Grip on table tops and classroom floors is the job here, for a 200 g robot car that drives on two wheels and turns on the spot. The axle runs 22 mm above the floor, and the hub offers two seats of 29 mm diameter, separated by a ridge 12.6 mm wide and 30.6 mm across; it ends 7.8 mm outboard and 8.5 mm inboard of the wheel's mid-plane, and the car's deck begins 15 mm inboard. The motor can put 37 mN m into the wheel, a hand on the car up to 16 N, nothing but stretch may hold the part on, and 40,000 are needed a year.

Natural rubber grips smooth floors and stretches far enough to go over the hub's ridge, so I mould the tyre in that.

The beads' bore is 28.2 mm. On the 29 mm seats they stay stretched by 2.8%, which holds them; passing the ridge takes 8.5%, easy by hand. Between the beads I leave a hollow 12.6 mm wide. It takes the ridge and leaves air under the tread, so the tread can give.

It is 44 mm across, as the axle height asks, and 20 mm wide, which leaves 5 mm to the deck. The tread is crowned with a 32 mm radius, so on a hard floor it touches near its middle and scrubs less when the car spins on the spot.

Eighteen S-shaped grooves, 2.6 mm wide and 1.6 mm deep at the middle, leave 1.5 to 1.8 mm of rubber over the hollow. A 0.8 mm rib interrupts them at the mid-plane, and the mould parts along it, on unbroken rubber.

The model, in build123d:

```python
"""Tyre."""

from functools import cache
from build123d import *

TYRE_R, TYRE_W, CROWN_R, SHOULDER_R, LIP_R = 22, 20, 32, 3.6, 1.8
GROOVES, GROOVE_W, GROOVE_DEPTH, GROOVE_FLOOR_R, TREAD_RIB = 18, 2.6, 1.6, 26, 0.8
GROOVE_BOW, GROOVE_END = (1.8, 5.5), (0.5, 10.5)  # round the tyre, along its axis
TYRE_HOLLOW_R, TYRE_STRETCH = 18.6, 0.4
HUB_R = 14.5
RIDGE_W = 12.6
SIDES = (-1, 1)  # of the mid-plane z = 0; z is the axle


def tyre_section():
    """The tyre's section before it is hollowed and grooved; x is the radius."""
    with BuildSketch() as section:
        with Locations((TYRE_R - CROWN_R, 0)):
            Circle(CROWN_R)
        with Locations((HUB_R - TYRE_STRETCH, 0)):
            Rectangle(TYRE_R, TYRE_W, align=(Align.MIN, Align.CENTER), mode=Mode.INTERSECT)
        fillet(section.vertices().filter_by(lambda v: v.X > HUB_R and abs(v.Y) > 1), SHOULDER_R)
        fillet(section.vertices().group_by(Axis.X)[0], LIP_R)
    return section.sketch


def tread_groove():
    """Both halves of one S-shaped groove, with the rib left between them."""
    with BuildPart() as groove:
        with BuildSketch(Plane.YZ.offset(HUB_R)):
            for s in SIDES:
                with BuildLine():
                    flanks = [ThreePointArc((w, s * TREAD_RIB / 2), (w - s * GROOVE_BOW[0], s * GROOVE_BOW[1]), (w - s * GROOVE_END[0], s * GROOVE_END[1]))
                              for w in (-GROOVE_W / 2 - s * 0.2, GROOVE_W / 2 - s * 0.2)]
                    Line(flanks[0] @ 0, flanks[1] @ 0)
                    Line(flanks[0] @ 1, flanks[1] @ 1)
                make_face()
        extrude(amount=TYRE_R - HUB_R + 1, dir=(1, 0, 0))
        with BuildSketch(Plane.XZ):
            with Locations((TYRE_R - GROOVE_DEPTH - GROOVE_FLOOR_R, 0)):
                Circle(GROOVE_FLOOR_R)
            with Locations((HUB_R - 1, 0)):
                Rectangle(TYRE_R, TYRE_W + 4, align=(Align.MIN, Align.CENTER), mode=Mode.INTERSECT)
        revolve(axis=Axis.Z, mode=Mode.SUBTRACT)
    return groove.part


@cache
def make_tyre():
    section, groove = tyre_section(), tread_groove()
    with BuildPart() as tyre:
        with BuildSketch(Plane.XZ):
            add(section)
            with Locations((TYRE_HOLLOW_R, 0)):
                RectangleRounded(TYRE_HOLLOW_R / 2, RIDGE_W, 2.4, align=(Align.MAX, Align.CENTER), mode=Mode.SUBTRACT)
        revolve(axis=Axis.Z)
        with PolarLocations(0, GROOVES, start_angle=180 / GROOVES):
            add(groove, mode=Mode.SUBTRACT)
    return tyre.part


result = make_tyre()
```
